A pipe carries dust-laden air upward inside the dock of a robot vacuum, from a duct in the base to an elbow that blows into the bag.

- All heights are from the floor. The duct's socket has its ledge at 60.7 mm. Its bore is 34.05 mm there and widens to 34.24 mm at the mouth, 9 mm higher. The joint there must not leak.
- A sleeve of 34.1 mm bore, on the same vertical axis, is lowered over the pipe at assembly and surrounds it from 164 to 175 mm.
- The pipe ends inside the elbow, at most 5 mm below the lower edge of the elbow's mouth at 225.5 mm, and not above that edge.
- The air flow is 14 l/s. It must keep at least 15 m/s so that fluff does not settle.
- A blockage puts the pipe under 20 kPa of suction.
- 60,000 are needed each year.

Both ends want the same outside diameter and nothing branches off, so this is a plain length of extruded PVC tube, sawn square. A moulded pipe of this length would need a tapered core. Even half a degree a side would narrow the bore by 2 × 161 × tan 0.5° = 2.8 mm from end to end.

The tube is 34 mm outside with a 2 mm wall. Its 30 mm bore has 707 mm², so 14 l/s moves at 20 m/s. Under 20 kPa the wall's hoop stress is only 0.02 × 17 / 2 = 0.17 MPa.

The length is 161.3 mm. Glued in on the ledge, it reaches 222 mm, 3.5 mm under the mouth's edge.

At 34 mm the tube has only 0.05 mm of play at the socket's ledge and 0.1 mm in the sleeve. Extruded tube can run 0.2 mm over its nominal size, and at 34.2 mm it would go home in neither. The order therefore limits the outside diameter to 33.8 to 34.0 mm; a gap-filling glue then has at most 0.25 mm of play to fill at the ledge and 34.24 - 33.8 = 0.44 mm at the socket's mouth.

The part in CadQuery (millimetres):

```python
"""Riser. Its lower end is at z = 0, which is the ledge, 60.7 mm above the floor."""

import cadquery as cq

RISER_D = 34  # outside; the tube is ordered at 33.8 to 34.0
RISER_TOP = 222
FLUE_TOP = 60.7

riser = (
    cq.Workplane("XY")
    .circle(RISER_D / 2)
    .circle((RISER_D - 4) / 2)
    .extrude(RISER_TOP - FLUE_TOP)
)

result = riser
```
